Where a robot's chest overhangs its narrower waist, an open corner is left on each side. This part fills the right one, so that the underside looks finished and no finger gets in.

Measure from the underside of the chest's steel floor, on the upright line through the middle of the wheeled base. Outward is to the robot's right. Two M4 threads in the floor point down, 160 outward, one 45 forward and one 25 back. A plastic chest shell hangs below the floor, its underside 6 down, with a 15 mm hole under each thread. The chest ends 208 outward, and its lower edge there is rounded by 9.

The waist's flank stands 109 outward at 100 forward and 127 outward at 60 back, straight between. Upper arm and elbow pass outside and below: stay within 65 down. Only hands load it. Fitted from below after the waist's cover. 60 a year.

A hollow wedge fits the corner. It is 160 mm long, from 100 forward to 60 back, and its floor rises outward, from 57 mm down near the waist to 37 at the outer edge. That leaves more room where the arm passes. The lower edges are rounded by 7 mm.

The top stops 0.5 mm under the flat of the chest shell. Over the outer wall the shell's rounded edge widens this gap, from 0.7 mm at the wall's inner face to 6.5 mm at the outside; a groove shows there, but no finger gets through. The inner side is open and cut to the waist's own outline with a gap of 0.8 mm. The walls are 6 to 7 mm thick.

Two posts, 13 mm across, rise through the shell's holes to the steel floor, so the screws clamp against metal and not against the shell. Each post is bored 8 mm from below, which hides the M4 head and leaves 4 mm under it.

Posts, wedge and curved edge in one piece suit printing in PA12 powder; 60 a year would not repay a mould. It is painted.

CAD program (build123d, mm):

```python
"""Right armpit cover. The dark wedge under the right end of the chest; two posts reach up to the chest floor.

z = 0 is the ground; the brief's datum, the underside of the chest's steel floor, lies at z = 1227.
The front is toward -y and the robot's right toward -x. The wedge is drawn on the left and mirrored at the end.
"""

import math
from functools import cache
from typing import NamedTuple
from build123d import *

SIDES = (-1, 1)
PITCH = {2.5: 0.45, 3: 0.5, 4: 0.7, 5: 0.8, 6: 1, 8: 1.25, 12: 1.75}
TAP_DRILL = {2.5: 2.05, 3: 2.5, 4: 3.3, 5: 4.2, 6: 5, 8: 6.8, 12: 10.2}
CLEARANCE = {2.5: 2.9, 3: 3.4, 4: 4.5, 5: 5.5, 6: 6.6, 8: 9, 12: 13.5}
SUNK_HEAD = 2.24


class Plan(NamedTuple):
    """A trapezium with round corners, wider at the back."""
    front: float
    back: float
    front_half: float
    back_half: float
    front_r: float
    back_r: float


WAIST = Plan(-150, 115, 104, 133, 40, 15)
POST_TOP = 1212
TOP_SIZE = (176, 150, 15)
CHEST_Z = 1221
FLOOR_Z = POST_TOP + TOP_SIZE[2]
ARMPIT = (((100, CHEST_Z - 0.5), (207.5, CHEST_Z - 0.5), (203, 1190), (100, 1168)), -100, 60)  # outline from the front, y from, y to
ARMPIT_SCREWS, ARMPIT_POST_Z = ((160, -45), (160, 25)), 1185
UP = (Align.CENTER, Align.CENTER, Align.MIN)
CUT = Mode.SUBTRACT
FLIP = Rot(180, 0, 0)


class Holes(NamedTuple):
    """Like holes. Each place lies on the face, with z out of the metal. kind: clear, sunk, tap, tap through, ream, ream blind or plain."""
    kind: str
    size: float
    depth: float
    places: list
    fine_pitch: float = 0


def lifted(places, height):
    return [p * Pos(0, 0, height) for p in places]


def broken(profile):
    """A profile of (r, z) or (r, z, chamfer) with its chamfers drawn."""
    points = []
    for before, here, after in zip(profile[-1:] + profile[:-1], profile, profile[1:] + profile[:1]):
        for other in (before, after) if len(here) > 2 else ():
            share = here[2] / math.dist(here[:2], other[:2])
            points.append((here[0] + (other[0] - here[0]) * share, here[1] + (other[1] - here[1]) * share))
        if len(here) == 2:
            points.append(here)
    return points


def outline(points, plane=Plane.XY):
    with BuildSketch(plane) as sketch:
        with BuildLine():
            Polyline(*points, close=True)
        make_face()
    return sketch.sketch


def turn(profile, mode=Mode.ADD):
    revolve(outline(broken(profile), Plane.XZ), Axis.Z, mode=mode)


def rod(diameter, z0, z1, frames=(Location(),), mode=Mode.ADD):
    with Locations(*lifted(frames, min(z0, z1))):
        Cylinder(diameter / 2, abs(z1 - z0), align=UP, mode=mode)


@cache
def hole_shape(kind, size, depth):
    radius = (CLEARANCE[size] if kind in ("clear", "sunk") else size) / 2
    wall, tip = [(radius, 1), (radius, -depth)], -depth
    if kind == "sunk":
        rim = SUNK_HEAD * size / 2
        wall[:1] = [(rim + 1, 1), (radius, radius - rim)]
    if kind == "tap":
        core, floor = TAP_DRILL[size] / 2, -depth - 3 * PITCH[size]
        wall, tip = wall + [(core, -depth), (core, floor)], floor - 0.6 * core
    if kind == "ream blind":
        wall, tip = [(radius, 1), (radius, -depth - 1)], -depth - 1 - 0.6 * radius
    with BuildPart() as part:
        turn([(0, 1), *wall, (0, tip)])
    return part.part


def drill(*sets):
    for holes in sets:
        shape = hole_shape(*holes[:3])
        with Locations(*holes.places):
            add(shape, mode=CUT)


def plan(shape, z=0, inset=0):
    lean = math.atan2(shape.back_half - shape.front_half, shape.back - shape.front)
    front_half = shape.front_half - inset * (1 / math.cos(lean) - math.tan(lean))
    back_half = shape.back_half - inset * (1 / math.cos(lean) + math.tan(lean))
    with BuildSketch(Plane.XY.offset(z)) as sketch:
        Polygon((-front_half, shape.front + inset), (front_half, shape.front + inset), (back_half, shape.back - inset), (-back_half, shape.back - inset), align=None)
        fillet(sketch.vertices().group_by(Axis.Y)[0], shape.front_r - inset)
        fillet(sketch.vertices().group_by(Axis.Y)[-1], shape.back_r - inset)
    return sketch.sketch


def armpit_places(z):
    return [Pos(side * x, y, z) * FLIP for side in SIDES for x, y in ARMPIT_SCREWS]


side = -1

(points, front, back), posts = ARMPIT, armpit_places(FLOOR_Z)[2:]
with BuildPart() as part:
    extrude(outline(points, Plane.XZ.offset(-back)), back - front, dir=(0, -1, 0))
    fillet([e for e in part.edges() if e.center().Z < CHEST_Z - 1 and e.center().X > points[0][0] + 1], 7)
    with BuildSketch(Plane.XZ.offset(6 - back)):
        Polygon(*[(x - 6, z + 5) for x, z in points[::-1]], align=None)
    extrude(amount=back - front - 12, mode=CUT)
    extrude(plan(WAIST, 1150, -0.8), 80, mode=CUT)
    rod(13, 0, FLOOR_Z - ARMPIT_POST_Z, posts)
    rod(8, 4, 60, posts, CUT)
    drill(Holes("clear", 4, 4, lifted(posts, 4)))
    if side < 0:
        mirror(about=Plane.YZ, mode=Mode.REPLACE)

result = part.part
```
